This piece ties together the eye ends of the two barrels of a pair of opera glasses and carries their folding handle. From the midpoint between the optical axes (x right, y up), the barrels lie at x = ±31 mm, where collars with 20 mm threads and 24 mm shoulders pass through into them; a focus bush with a 9.95 mm seat sits at (0, 8.5), and the handle's 3.95 mm pivot journal at (44.5, 20.1), inside a 12 mm forked ball whose slot is cut to suit. The handle is 202 mm long from the pivot, takes 10 N at its end in any direction and swings from 178° to -76° from +x: at the lower end the fork's floor, rounded to 5 mm radius, stops against this piece, and at the upper end the 12.5 mm grip rests on it with its axis 12.95 mm from the bush's centre. We need 400 a year, for indoor use.

The handle's load decides the material. I use hard-rolled C260 brass, which yields near 435 MPa, laser-cut, faced on both sides to 2.5 mm and bored in one set-up so that the centres hold.

The ear is an 11.8 mm disc, just inside the ball's outline. Its neck is 6.1 mm wide, and with the handle straight out it sees 10 x 210/(6.1 x 2.5²/6) = 330 MPa. Twisting with the handle square to it gives about 360. At 2 mm thick it would bend. The outline has 0.9 mm rounded edges elsewhere, but the ear and neck stay square to keep their full section and a flat face for the fork.

The neck's lower flank is hollowed to 6 mm radius, so the fork's 5 mm floor beds in it. The centre boss has a 6.7 mm radius, which with the grip's 6.25 gives the 12.95 mm resting distance. The 26 mm rings leave a flat seat for the collars' shoulders.

The part in OpenSCAD (millimetres):

```openscad
// Middle bridge. The ear and its flanks have square edges.

$fn = 128;

SPAN = 62;                // between the optical axes
RISE = 8.5;               // focus axis above them
MIDDLE_BRIDGE = [13, 6.7, 16, 2.1];  // ring, boss, valley, crown
MIDDLE_PLATE = 2.5;
EDGE = 0.9;
EDGE_STEPS = 8;
RING_PLAY = 0.1;
COLLAR_THREAD = 20;
BUSH_SEAT = 10;
EAR_REACH = 24.2;
EAR_ANGLE = 56;
EAR_D = 11.8;
EAR_BLENDS = [5.5, 6];
PIVOT_D = 4;
PIVOT = [SPAN / 2 + EAR_REACH * cos(EAR_ANGLE), EAR_REACH * sin(EAR_ANGLE)];
eps = 0.01;

// The hollow arc that touches circles a and b, on the left of the way from a to b. A circle is [centre, radius].
function blend(a, b, radius) =
    let (
        way = b[0] - a[0],
        near = a[1] + radius,
        far = b[1] + radius,
        turn = acos((near * near + way * way - far * far) / (2 * near * norm(way))),
        heading = atan2(way.y, way.x) + turn
    )
    [a[0] + near * [cos(heading), sin(heading)], -radius];

// The circles whose arcs make a bridge's outline, clockwise.
function bridge_circles(ring, boss, valley, crown) =
    let (
        left = [[-SPAN / 2, 0], ring],
        right = [[SPAN / 2, 0], ring],
        centre = [[0, RISE], boss],
        arch = (pow(SPAN / 2, 2) + crown * crown - ring * ring) / (2 * (ring + crown))
    )
    [left, blend(left, centre, valley), centre, blend(centre, right, valley), right, blend(right, left, arch)];

// The point where circle a touches circle b.
function touch(a, b) = a[0] + (b[0] - a[0]) / norm(b[0] - a[0]) * abs(a[1]);

function full_turn(angle) = angle - 360 * floor(angle / 360);

// Points along circle c from its touch with a up to, but without, its touch with b.
function arc(a, c, b, inset = 0) =
    let (
        from = a[0] - c[0],
        to = b[0] - c[0],
        start = atan2(from.y, from.x),
        end = atan2(to.y, to.x),
        sweep = c[1] > 0 ? -full_turn(start - end) : full_turn(end - start),
        steps = ceil(abs(sweep) / 360 * $fn),
        radius = abs(c[1] - inset)
    )
    [for (i = [0 : steps - 1])
        let (angle = start + sweep * i / steps)
        c[0] + radius * [cos(angle), sin(angle)]];

// The closed line along a chain of touching circles.
function outline(circles, inset = 0) =
    let (n = len(circles))
    [for (k = [0 : n - 1])
        each arc(circles[(k + n - 1) % n], circles[k], circles[(k + 1) % n], inset)];

// A plate with its top and bottom edges rounded.
module rounded_plate(circles, thickness, edge) {
    quarter = [for (i = [0 : EDGE_STEPS])
        let (a = 90 * i / EDGE_STEPS)
        [edge * (1 - sin(a)), edge * (1 - cos(a))]];
    // Inset and height of each layer
    layers = concat(
        quarter,
        [for (i = [EDGE_STEPS : -1 : 0]) [quarter[i][0], thickness - quarter[i][1]]]
    );
    n = len(outline(circles));
    m = len(layers);

    polyhedron(
        points = [for (layer = layers)
            each [for (p = outline(circles, layer[0])) [p.x, p.y, layer[1]]]],
        faces = concat(
            [[for (i = [n - 1 : -1 : 0]) i]],
            [[for (i = [0 : n - 1]) (m - 1) * n + i]],
            [for (j = [0 : m - 2], i = [0 : n - 1])
                let (next = (i + 1) % n)
                each [
                    [j * n + i, j * n + next, (j + 1) * n + next],
                    [j * n + i, (j + 1) * n + next, (j + 1) * n + i]
                ]]
        ),
        convexity = 6
    );
}

// The ear and its flanks, in a wedge from the right ring's centre
module ear(ring) {
    disc = [PIVOT, EAR_D / 2];
    upper = blend(ring, disc, EAR_BLENDS[0]);
    lower = blend(disc, ring, EAR_BLENDS[1]);
    linear_extrude(MIDDLE_PLATE)
        polygon(concat(
            [ring[0]],
            arc(ring, upper, disc),
            arc(upper, disc, lower),
            arc(disc, lower, ring),
            [touch(lower, ring)]
        ));
}

module bore(centre, d) {
    translate([centre.x, centre.y, -eps])
        cylinder(d = d, h = MIDDLE_PLATE + 2 * eps);
}

circles = bridge_circles(MIDDLE_BRIDGE[0], MIDDLE_BRIDGE[1], MIDDLE_BRIDGE[2], MIDDLE_BRIDGE[3]);

difference() {
    union() {
        rounded_plate(circles, MIDDLE_PLATE, EDGE);
        ear(circles[4]);
    }
    bore(PIVOT, PIVOT_D);
    for (side = [-1, 1])
        bore([side * SPAN / 2, 0], COLLAR_THREAD + RING_PLAY);
    bore([0, RISE], BUSH_SEAT);
}
```
